- Asparagus spears ride up a steep cleated belt, 81° from level. This part keeps them in their pockets.
- Datum: axis of the drum at the foot of the rise, and the belt's centre plane.
- Side plates stand 150 mm apart and reach 80 mm from the centre plane; the cover joins them.
- The belt's sidewalls reach 73 mm from that plane and its cleats 71 mm. Cleats are 450 mm apart.
- The head drum's axis is 1,093 mm up the slope. Spears must be free to tip over it.
- Spears are up to 350 mm long and may stick out of the pocket as they arrive; tips break easily.
- Wet and sandy, washed daily. 20 a year.

At 81° a cleat alone won't hold a spear, so each pocket needs a fourth wall. I fit a flat 3 mm sheet, 150 mm wide, between the side plates with its outside flush with their edges. Its inside is then 77 mm from the centre plane: 4 mm off the sidewalls and 6 mm off the cleats. The belt runs free, and a spear 10 mm thick can't slip through.

The sheet runs from 320 mm up the slope to the head drum's axis and stops there, so the spears can tip out. At the foot I bend an 80 mm flap outward by 35°. It opens the mouth by about 47 mm and pushes a leaning tip in gently where a square edge would cut it. One cut and one bend make it from mild steel, painted once it is welded in.

The model, in build123d:

```python
"""Elevator cover. Closes the rising pockets; its flared foot leads the spears' tips in.

x runs up the slope from the bend, which is 320 up from the foot drum's axis, and y from one side plate to the other.
z = 0 is the sheet's outside, 80 from the belt's centre plane, and z points in to the belt.
"""

import math
from build123d import *

CONVEYOR_GAP = 150
BED_T = 3
KNEE = (3120, 420)
HEAD = (3290, 1500)
RISE = math.dist(KNEE, HEAD)


def corners(x0, x1, y0, y1, radius=0):
    return [(x0, y0, radius), (x1, y0, radius), (x1, y1, radius), (x0, y1, radius)]


def outline(points):
    """A face from corners (x, y) or (x, y, radius)."""
    area = sum(p[0] * q[1] - q[0] * p[1] for p, q in zip(points, [*points[1:], points[0]]))
    with BuildSketch() as face:
        Polygon(*[p[:2] for p in (points if area > 0 else points[::-1])], align=None)
        for p in points:
            if len(p) > 2 and p[2]:
                fillet(face.vertices().sort_by_distance(Vector(p[:2]))[0], p[2])
    return face.sketch


def sheet(points, thickness, plane=Plane.XY, mode=Mode.ADD):
    extrude(plane * outline(points), thickness, dir=plane.z_dir, mode=mode)


def fold(a, b, angle, thickness, radius, plane=Plane.XY):
    """Adds a bend at the edge a-b, which has the sheet on its right. Gives the flange's plane: x from a to b, y away from the bend."""
    start, end = plane.from_local_coords(Vector(a)), plane.from_local_coords(Vector(b))
    way, up = (end - start).normalized(), plane.z_dir
    centre = start + up * (thickness + radius if angle > 0 else -radius)
    edge = Face(Wire.make_polygon([start, end, end + up * thickness, start + up * thickness]))
    revolve(edge, Axis(centre, way if angle > 0 else -way), abs(angle))
    turned = lambda v: v.rotate(Axis((0, 0, 0), way), angle)
    return Plane(centre + turned(start - centre), way, turned(up))


def flange(a, b, angle, length, thickness, radius, plane=Plane.XY):
    """A bend and a square flange of that straight length."""
    plane = fold(a, b, angle, thickness, radius, plane)
    sheet(corners(0, math.dist(a, b), 0, length), thickness, plane)
    return plane


ELEVATOR_FROM = 260

with BuildPart() as cover:
    sheet(corners(0, RISE - ELEVATOR_FROM - 60, 0, CONVEYOR_GAP), BED_T)
    flange((0, 0), (0, CONVEYOR_GAP), -35, 80, BED_T, 2 * BED_T)

result = cover.part
```
